A robot's electronics tray rests on two rails, one on each chassis side, above a battery that has to be lifted out between them. From the middle of the machine, the chassis side's inner face is at 121.5 mm. It has M5 threads 132 mm apart, 20 mm below the tray's underside. The tray is held from above by M6 screws 256 mm apart, about the same midpoint as the threads, at 97 mm from the middle, and nobody can hold a nut below. Small nuts hang 2 mm under the tray as far out as 103 mm, at 54 and 179 mm along the side from that midpoint; elsewhere they stay within 74 mm. The battery is 230 mm wide. Each rail carries about 2 kg, with shaking. Design one rail for either side; 240 a year.

The battery reaches to 115 mm from the middle and the tray screws stand at 97 mm, so any rail that holds them blocks the battery. The rail is therefore screwed on, not welded, and comes off with two M5 screws.

It is an angle of 2 mm DC01, laser-cut, folded and zinc plated, 290 mm long. The upright leg is 30 mm high, enough for the M5 holes 20 mm down. The shelf is 35.5 mm wide only at two end tabs, each 34 mm long. Between them it is cut back to 13.5 mm, so its edge lies at 108 mm, 5 mm clear of the nuts under the tray.

Each tab has an 8.7 mm hole for an M6 clinch nut pressed in from below. The tray's screw then pulls the nut into the sheet, so it can't be pushed out.

The part in OpenSCAD (millimetres):

```openscad
// Tray rail. x runs from its middle, y from the machine's middle and z from the ground; the tray's underside is at z = 594. Its nuts lie underneath, so the tray's screws draw them into the sheet; it is unscrewed to lift the battery out.

$fn = 96;

SKIN = 1.5;
WAIST_Y = 128;
SIDE_T = 5;
SIDE_Y = WAIST_Y - SKIN;
INNER_Y = SIDE_Y - SIDE_T;
TRAY_Z = 596;
TRAY_T = 2;
TRAY_PITCH = [256, 194];
RAIL_H = 30;
RAIL_LIP = 13.5;
RAIL_TAB = 34;
RAIL_PITCH = 132;
RAIL_SCREW_Z = 574;
CLEARANCE_M5 = 5.5;
CLINCH_HOLE_M6 = 8.7;
BOTH = [-1, 1];

top = TRAY_Z - TRAY_T;
tip = TRAY_PITCH[1] / 2 - 11;
eps = 0.1;

// A rectangle between two corners, the upper right one rounded.
module bend(low, high, r) {
    size = high - low;
    translate(low)
        hull() {
            square([size[0], size[1] - r]);
            square([size[0] - r, size[1]]);
            translate(size - [r, r]) circle(r);
        }
}

// The section of the folded sheet; its inner radius is one thickness.
module folded(t) {
    difference() {
        bend([tip, top - RAIL_H], [INNER_Y, top], 2 * t);
        bend([tip - eps, top - RAIL_H - eps], [INNER_Y - t, top - t], t);
    }
}

module rectangle_rounded(size, r) {
    offset(r = r) square(size - [2 * r, 2 * r], center = true);
}

difference() {
    rotate([90, 0, 90])
        linear_extrude(TRAY_PITCH[0] + RAIL_TAB, center = true)
            folded(TRAY_T);

    // room for the nuts under the tray
    translate([0, 0, top - TRAY_T - eps])
        linear_extrude(TRAY_T + 2 * eps)
            rectangle_rounded([TRAY_PITCH[0] - RAIL_TAB, 2 * (INNER_Y - RAIL_LIP)], 4);

    for (i = BOTH) {
        translate([i * TRAY_PITCH[0] / 2, TRAY_PITCH[1] / 2, top - TRAY_T - eps])
            cylinder(d = CLINCH_HOLE_M6, h = TRAY_T + 2 * eps);

        translate([i * RAIL_PITCH / 2, INNER_Y + eps, RAIL_SCREW_Z])
            rotate([90, 0, 0])
                cylinder(d = CLEARANCE_M5, h = TRAY_T + 2 * eps);
    }
}
```
